Four upright columns carry the tray of a laboratory mixer. A crank moves the tray in a small circle, and the columns must follow while they keep it from turning with the crank pin. This is the flexible body of one column.
- It joins two steel end pieces. Each has a flat hexagonal face, 16 mm across flats, and a shank 10 mm across and 10 mm long that points into the column. The faces are 67.5 mm apart.
- The top circles at a radius of 1.8 mm, up to 2,500 times a minute, for hours.
- Tray and load weigh up to 6.5 kg, shared by the four.
- It passes through a fixed 36 mm opening and must stay 5 mm clear of the edge.
- 5 to 40 °C; splashes of water, detergent and 70% ethanol.
- 2,400 a year.

At 2,500 rpm the column bends 150,000 times an hour, so it is natural rubber, which stands repeated bending well and warms little. It is pressed in a mould round both end pieces and bonds to their faces and shanks.

It is a plain round column, because the sway comes from every side in turn. The diameter is 16 mm, the width of the hexagons, and leaves 3 mm of rubber round each shank. Between the shanks 47.5 mm are free to bend. The stretch at the surface is about 6 x 1.8 x 8 / 47.5² = 3.8%. A 20 mm column would push back 2.4 times as hard, since stiffness rises with the fourth power of the diameter.

The weight is 6.5 x 9.81 / 4 = 16 N on each, or 0.08 MPa. In the opening the column keeps 18 - 8 - 1.8 = 8.2 mm of air.

CAD program (OpenSCAD, mm):

```openscad
// Flexible support. Rubber column, bonded to an insert at each end.

$fn = 96;

BASE_T = 15;
FOOT_H = 8;
DECK = FOOT_H + BASE_T;
POCKET = 2;  // depth of the milled seat that each support stands in
SEAT_Z = DECK - POCKET;
TRAY_Z = 98.5;
SUPPORT_D = 16;
INSERT_FLANGE = 5;
INSERT_D = 10;
INSERT_L = 15;
SUPPORT_L = TRAY_Z - SEAT_Z - 2 * INSERT_FLANGE;

eps = 0.01;

module support() {
    difference() {
        cylinder(d = SUPPORT_D, h = SUPPORT_L, center = true);
        for (end = [0, 1])
            mirror([0, 0, end])
                translate([0, 0, SUPPORT_L / 2 - (INSERT_L - INSERT_FLANGE)])
                    cylinder(d = INSERT_D, h = INSERT_L - INSERT_FLANGE + eps);
    }
}

support();
```
